The elbow of a robot arm turns in the upper arm's fork and carries the forearm. Datum: the hinge axis z, in the middle of the fork; x points along the forearm.

- Fork gap: 156 mm.
- Drive side, +z: reducer Ø112 with its back at z = 34, twelve M4 screws on Ø104. Its motor has an 8 mm flange behind that and a Ø94 body; with its socket it reaches z = −50.
- Other side: bearing 70 × 90 × 10.
- Forearm reducer: axis at y = −35, output face at x = 104, pilot Ø70, six M5 threads on Ø30. Its screws must be reached with a key.
- A 13 mm cable bundle enters through the bearing, goes once round the motor and leaves through a Ø20 tube on the forearm's axis.
- Also held or marked here: a clamp for the bundle at x = 64, y = −35, drawn shut from outside by an M5 screw; an M5 earth screw inside the nose; a hole for a 4 mm pin beside the bearing and a notch for a 4 mm key at the nose, which find the zero of hinge and forearm.
- Peak torque: 233 N m at the hinge, 57 N m at the forearm.
- IP54; 30 a year.

Motor, cable loop and both hinge seats have to share one closed shell. At 30 a year I sand-cast it in A356 round a single core, with walls of 6.5 mm, and bore the seats. Left open, the gap between the collar round the reducer's bore and the barrel's wall would make the core a fin there, 3 mm thick on the +y side and tapering to nothing over some 45 mm, which sand can't hold. So this gap is filled solid wherever it would be under 6 mm wide. The metal there is about 20 mm thick, and the foundry sets a chill against it to keep it free of shrinkage.

The barrel is 152 mm wide, which leaves 2 mm of air at each cheek. Inside, about 19 mm stays free beside the motor, enough for the 13 mm bundle. The reducer sits in a Ø112 bore and clamps the motor's flange against a 12 mm ring. The bore for the forearm's key thins this ring to 6 mm at two of the screws, which still leaves them 1.5 times their diameter in thread. Twelve M4 screws at about 4 kN hold 12 × 4,000 × 0.15 × 0.052 = 374 N m by friction, above the 233 N m peak.

The nose is 12 mm thick, with a 2 mm deep pilot seat for the forearm's reducer. Its screw heads span about 39 mm, so a bore in the back, in line with them and 39.5 mm at its narrowest, lets the key through before the hinge motor goes in. A pressed-in cap shuts it. Two cast bosses carry M5 threads, and the outside is painted.

The part in CadQuery (millimetres):

```python
"""Elbow housing."""

import math
import cadquery as cq

PITCH = {2.5: 0.45, 3: 0.5, 4: 0.7, 5: 0.8, 6: 1, 8: 1.25, 10: 1.5, 12: 1.75}  # ISO 261
TAP_DRILL = {2.5: 2.05, 3: 2.5, 4: 3.3, 5: 4.2, 6: 5, 8: 6.8, 10: 8.5, 12: 10.2}
CLEAR = {2.5: 2.9, 3: 3.4, 4: 4.5, 5: 5.5, 6: 6.6, 8: 9, 10: 11, 12: 13.5}  # ISO 273
SINK = {2.5: 5.5, 3: 6.5, 4: 8, 5: 10, 6: 11, 8: 15, 10: 18}  # DIN 974 counterbores
LEAD = 0.5  # lead-in chamfer
SLIP = 0.04  # a spigot is so much under its bore
HOUSED = 0.02  # a large bore in light alloy, N7, is so much under its outer ring
DRAFT = 1.5
FOREARM_ASIDE = 35
ELBOW_ROWS = [(0, -81, 73, 86, 86, 6), (30, -84, 70, 85, 85, 6), (55, -85, 55, 80, 80, 4.5), (75, -85, 31, 66, 66, 3), (92, -85, 18, 54, 54, 2.2), (106, -85, 15, 50, 50, 2)]
WALL = 6.5
ELBOW_GAP, RUNNING = 78, 2  # half the room in the fork, and the air beside the barrel
CLAMP_BOSS = 14
CLAMP_RISE = 17.5
CLAMP_FOOT, CLAMP_GRIP = (64, -FOREARM_ASIDE - CLAMP_RISE, -26.5), 28.5
EARTH = (ELBOW_ROWS[-1][0] - 12, -FOREARM_ASIDE - 8, 26)
ZERO = dict(pin=4, deep=5, fork=49, notch=(42, 2))
GEAR_32 = dict(d=112, long=43, circle=104, screw=4, count=12)
GEAR_H = dict(out=70, out_circle=30, out_screw=5, out_count=6)
MOTOR_M = dict(can=94, flange=8)
MOTOR_H = dict(tube=20)
SUPPORT = (70, 90, 10)  # bearing 6814
A3_BACK = ELBOW_GAP - 1 - GEAR_32["long"]
STUDS = [(4, 84, 22), (94, -2, 48)]
A4_ACCESS, ELBOW_BACK = 42, -78  # a capped bore in the back lets the key reach the forearm reducer's screws and the earth screw

FACE = ELBOW_GAP - RUNNING
SHOULDER = A3_BACK - MOTOR_M["flange"]
RING = 12


def quarter(x, middle, half, deep, n):
    """A quarter of a link's outline, from the parting to its crown; it leans in by the draft."""
    lean = math.tan(math.radians(DRAFT)) * min(1, (n - 2) / 0.4) * abs(deep / half)
    fine = []
    for k in range(201):
        a = k * math.pi / 400
        t = math.sin(a) ** (2 / n)
        fine.append(cq.Vector(x, middle + half * (1 - lean * t) * round(math.cos(a), 12) ** (2 / n), deep * t))
    run = [0]
    for a, b in zip(fine, fine[1:]):
        run.append(run[-1] + (b - a).Length)
    points = [fine[0]]
    for k in range(1, 7):
        s = run[-1] * k / 7
        i = max(j for j, r in enumerate(run) if r <= s)
        points.append(fine[i] + (fine[i + 1] - fine[i]) * ((s - run[i]) / (run[i + 1] - run[i])))
    points.append(fine[-1])
    ways = [way.normalized() * (run[-1] / 7) for way in (cq.Vector(0, -lean * half, deep), cq.Vector(0, -half, 0))]
    return cq.Edge.makeSpline(points, tangents=ways, parameters=list(range(8)), scale=False)


def even(rows):
    """Rows at even steps, on curves that pass through the given ones, start and end level, and never overshoot."""
    rates = [[(v - u) / (b[0] - a[0]) for u, v in zip(a, b)] for a, b in zip(rows, rows[1:])]
    slopes = [[0] * 6, *([2 * p * q / (p + q) if p * q > 0 else 0 for p, q in zip(a, b)] for a, b in zip(rates, rates[1:])), [0] * 6]
    count, out = max(10, round((rows[-1][0] - rows[0][0]) / 26)), []
    for i in range(count + 1):
        x = rows[0][0] + i * (rows[-1][0] - rows[0][0]) / count
        k = max(j for j, row in enumerate(rows[:-1]) if row[0] <= x)
        h = rows[k + 1][0] - rows[k][0]
        t = (x - rows[k][0]) / h
        out.append([x] + [(1 + 2 * t) * (1 - t) ** 2 * a + t * (1 - t) ** 2 * h * p + t * t * (3 - 2 * t) * b + t * t * (t - 1) * h * q
                          for a, b, p, q in zip(rows[k], rows[k + 1], slopes[k], slopes[k + 1])][1:])
    return out


def link(rows, wall=0):
    """A smooth solid along X through rows, or the room inside its wall. Its start closes round about Z."""
    if wall:
        slope = lambda k, i: 0 if k in (0, len(rows) - 1) else (rows[k + 1][i] - rows[k - 1][i]) / (rows[k + 1][0] - rows[k - 1][0])
        rows = [(row[0], *(row[i] + wall * math.hypot(1, slope(k, i)) * (1 if i == 1 else -1) for i in range(1, 5)), row[5]) for k, row in enumerate(rows)]
    rows = even(rows)
    outlines = [[quarter(x, (y0 + y1) / 2, way * (y1 - y0) / 2, deep, max(n, 2)) for way, deep in ((1, above), (-1, above), (-1, -below), (1, -below))]
                for x, y0, y1, below, above, n in rows]
    loft = cq.Solid.makeLoft([cq.Wire.assembleEdges(edges) for edges in outlines])

    x, y0, y1, below, above, _ = rows[0]
    middle = (y0 + y1) / 2
    axis = cq.Edge.makeLine(cq.Vector(x, middle, above), cq.Vector(x, middle, -below))
    half = cq.Face.makeFromWires(cq.Wire.assembleEdges([outlines[0][0], axis, outlines[0][3]]))
    barrel = cq.Solid.revolve(half, 180, cq.Vector(x, middle, 0), cq.Vector(x, middle, 1))

    faces = cq.Workplane(obj=loft).faces("not <X").vals()
    faces += [face for face in barrel.Faces() if face.geomType() != "PLANE"]
    return cq.Solid.makeSolid(cq.Shell.makeShell(faces)).fix()


def elbow_skin():
    skin = cq.Workplane(obj=link(ELBOW_ROWS)).intersect(cq.Workplane("XY").box(400, 400, 2 * FACE))
    access = cq.Workplane("YZ", origin=(ELBOW_BACK, -FOREARM_ASIDE, 0)).circle((A4_ACCESS + 9) / 2).extrude(-30 - ELBOW_BACK)

    # A cast lug on the parting, with draft both ways
    (x, y, top), (nose_x, nose_y, nose_top) = STUDS
    outline = (
        cq.Sketch()
        .polygon([(x - 36, 58), (x + 36, 58), (x, y + 28), (x - 36, 58)])
        .vertices(">Y")
        .fillet(16)
    )
    lug = cq.Workplane("XY").placeSketch(outline).extrude(top, taper=DRAFT).mirror("XY", union=True)

    # A cast boss, 14 across at its tip, with draft
    nose = cq.Solid.makeCone(7 + 22 * math.tan(math.radians(DRAFT)), 7, 22, cq.Vector(nose_x, nose_y, nose_top - 22))
    return skin.union(access).union(lug).union(cq.Workplane(obj=nose))


def elbow_room():
    # Both end walls and the wall that meets the forearm are left standing
    end = ELBOW_ROWS[-1][0] - 12
    room = cq.Workplane(obj=link(ELBOW_ROWS, WALL)).intersect(
        cq.Workplane("XY", origin=(end - 200, 0, 0)).box(400, 400, 2 * (FACE - WALL))
    )

    # Solid metal between the reducer's collar and the wall, where the core would be under 6 thick; Y is turned to the narrow side
    low = SHOULDER - RING
    solid_metal = (
        cq.Workplane("YZ")
        .polyline([(36, low), (20, 48), (-143, 80), (100, 80), (100, low)])
        .close()
        .extrude(120, both=True)
        .rotate((0, 0, 0), (0, 0, 1), 30)
    )

    # The reducer's seat and the bearing's boss
    collar = cq.Workplane("XY", origin=(0, 0, low)).circle((GEAR_32["d"] + 14) / 2).extrude(FACE - low)
    bearing_boss = cq.Workplane("XY", origin=(0, 0, -FACE)).circle((SUPPORT[1] + 14) / 2).extrude(SUPPORT[2] + 3)
    room = room.cut(solid_metal).cut(collar).cut(bearing_boss)

    access = cq.Workplane("YZ", origin=(ELBOW_BACK - 1, -FOREARM_ASIDE, 0)).circle((A4_ACCESS - 2.5) / 2).extrude(70 - ELBOW_BACK + 1)

    # What the room leaves standing under the clamp's foot
    clamp_boss = cq.Workplane("XZ", origin=CLAMP_FOOT).circle(CLAMP_BOSS / 2).extrude(CLAMP_GRIP + 8)
    return room.union(access).cut(clamp_boss)


def make_elbow_housing():
    elbow = elbow_skin().cut(elbow_room())

    # Bore, shoulder and threads for a reducer with its motor behind it, along Z
    r, can = GEAR_32["d"] / 2, (MOTOR_M["can"] + 1) / 2
    reducer_seat = (
        cq.Workplane("XZ")
        .polyline([(0, FACE), (r + LEAD, FACE), (r, FACE - LEAD), (r, SHOULDER), (can, SHOULDER), (can, SHOULDER - RING - 1), (0, SHOULDER - RING - 1)])
        .close()
        .revolve(360, (0, 0, 0), (0, 1, 0))
    )
    reducer_threads = (
        cq.Workplane("XY", origin=(0, 0, SHOULDER))
        .polarArray(GEAR_32["circle"] / 2, 180 / GEAR_32["count"], 360, GEAR_32["count"])
        .circle(GEAR_32["screw"] / 2)
        .extrude(-RING - 1)
    )
    elbow = elbow.cut(reducer_seat).cut(reducer_threads)

    # The seat of the barrel's support bearing, and its zeroing hole
    r, inner = (SUPPORT[1] - HOUSED) / 2, (SUPPORT[1] - 7) / 2
    support_seat = (
        cq.Workplane("XZ", origin=(0, 0, -FACE))
        .polyline([(0, 0), (r + LEAD, 0), (r, LEAD), (r, SUPPORT[2]), (inner, SUPPORT[2]), (inner, SUPPORT[2] + 4), (0, SUPPORT[2] + 4)])
        .close()
        .revolve(360, (0, 0, 0), (0, 1, 0))
    )
    zero_hole = cq.Workplane("XY", origin=(0, -ZERO["fork"], -FACE)).circle(ZERO["pin"] / 2).extrude(ZERO["deep"])
    elbow = elbow.cut(support_seat).cut(zero_hole)

    # The face that meets the forearm
    at = (ELBOW_ROWS[-1][0], -FOREARM_ASIDE, 0)
    r, tube = (GEAR_H["out"] + SLIP) / 2, MOTOR_H["tube"] / 2
    forearm_seat = (
        cq.Workplane("XY", origin=at)
        .polyline([(0, 0), (0, r + LEAD), (-LEAD, r), (-2, r), (-2, tube), (-13, tube), (-13, 0)])
        .close()
        .revolve(360, (0, 0, 0), (1, 0, 0))
    )
    flange = cq.Plane(origin=at, xDir=(0, 0, -1), normal=(1, 0, 0))
    forearm_holes = (
        cq.Workplane(flange)
        .polarArray(GEAR_H["out_circle"] / 2, 180 / GEAR_H["out_count"], 360, GEAR_H["out_count"])
        .circle(CLEAR[5] / 2)
        .extrude(-13)
    )
    # Across the rim of the face that meets the forearm; a key in it finds the forearm's zero
    start, deep = ZERO["notch"]
    zeroing_notch = cq.Workplane(flange).pushPoints([(start + 6, 0)]).slot2D(12 + ZERO["pin"], ZERO["pin"]).extrude(-deep)
    elbow = elbow.cut(forearm_seat).cut(forearm_holes).cut(zeroing_notch)

    # The access bore in the back
    r = A4_ACCESS / 2
    access_seat = (
        cq.Workplane("XY", origin=(ELBOW_BACK, -FOREARM_ASIDE, 0))
        .polyline([(0, 0), (0, r + LEAD), (LEAD, r), (7, r), (7, 0)])
        .close()
        .revolve(360, (0, 0, 0), (1, 0, 0))
    )
    elbow = elbow.cut(access_seat)

    # Studs: a thread, plain at its major diameter, is drilled three pitches deeper
    for stud in STUDS:
        spot = cq.Workplane("XY", origin=stud).circle(5.5).extrude(8)
        thread = cq.Workplane("XY", origin=stud).circle(2.5).extrude(-8)
        pilot = cq.Workplane("XY", origin=stud).circle(TAP_DRILL[5] / 2).extrude(-8 - 3 * PITCH[5])
        elbow = elbow.cut(spot).cut(thread).cut(pilot)

    # The clamp's screw, counterbored from outside
    sunk = 5
    x, y, z = CLAMP_FOOT
    outside = (x, y - CLAMP_GRIP - sunk, z)
    clamp_sink = cq.Workplane("XZ", origin=outside).circle(SINK[5] / 2).extrude(-sunk)
    clamp_hole = cq.Workplane("XZ", origin=outside).circle(CLEAR[5] / 2).extrude(-(CLAMP_GRIP + sunk + 1))
    earth_thread = cq.Workplane("YZ", origin=EARTH).circle(2.5).extrude(11)
    return elbow.cut(clamp_sink).cut(clamp_hole).cut(earth_thread)


result = make_elbow_housing()
```
